Two of these carry a micro servo on its tray and keep engine vibration from it: 200,000 a year. Sizes are from the centre of the mounting hole.

- The servo's lug is 1.8 mm thick. Its hole is 5 mm across and opens at the lug's tip through a gap of 3.8 mm.
- The servo's case wall stands 2.9 mm from the centre, and may be touched.
- A brass eyelet passes through: 2.6 mm outside, 4 mm long overall, including a rim 0.25 mm thick and 4 mm across. A wood screw clamps the eyelet to the tray.
- No rigid contact between lug and eyelet or tray.
- Up to about 17 N sideways when the servo stalls.
- Stays in the lug while the servo is handled; meets fuel, oil and rain.

Fuel and oil point to NBR. The shape is a spool, compression moulded in a mould that parts along its axis, round a pin.

The waist is 5.1 mm in the 5 mm hole, and 1.7 mm long on the 1.8 mm lug. It therefore grips in both directions, and must be squeezed to leave through the 3.8 mm gap.

The flanges are 1.2 mm thick and keep the lug off tray and eyelet rim. They are 5.8 mm square rather than round: one flat side lies along the case wall, so the grommet cannot turn.

The whole is 4.1 mm high. The eyelet leaves 3.75 mm under its rim, so the tightened screw squeezes the rubber by 0.35 mm and then stops on brass. The 2.5 mm bore holds the eyelet until the servo is mounted.

The model, in FreeCAD:

```python
"""Grommet."""

import FreeCAD as App
import Part
from FreeCAD import Vector

LUG_T = 1.8
LUG_HOLE = 5
GROMMET_W, GROMMET_FLANGE = 5.8, 1.2
GROMMET_GRIP = 0.1  # its waist is this much wider than the lug's hole, and shorter than the lug is thick
EYELET_D = 2.6

high = 2 * GROMMET_FLANGE + LUG_T - GROMMET_GRIP

flange = Part.makeBox(GROMMET_W, GROMMET_W, GROMMET_FLANGE, Vector(-GROMMET_W / 2, -GROMMET_W / 2, 0))
corners = [e for e in flange.Edges if e.BoundBox.ZLength > GROMMET_FLANGE / 2]
flange = flange.makeFillet(0.5, corners)
top_flange = flange.translated(Vector(0, 0, high - GROMMET_FLANGE))

waist = Part.makeCylinder((LUG_HOLE + GROMMET_GRIP) / 2, high)
grommet = waist.multiFuse([flange, top_flange]).removeSplitter()
grommet = grommet.cut(Part.makeCylinder(EYELET_D / 2 - 0.05, high))

result = grommet
Part.show(result)
```
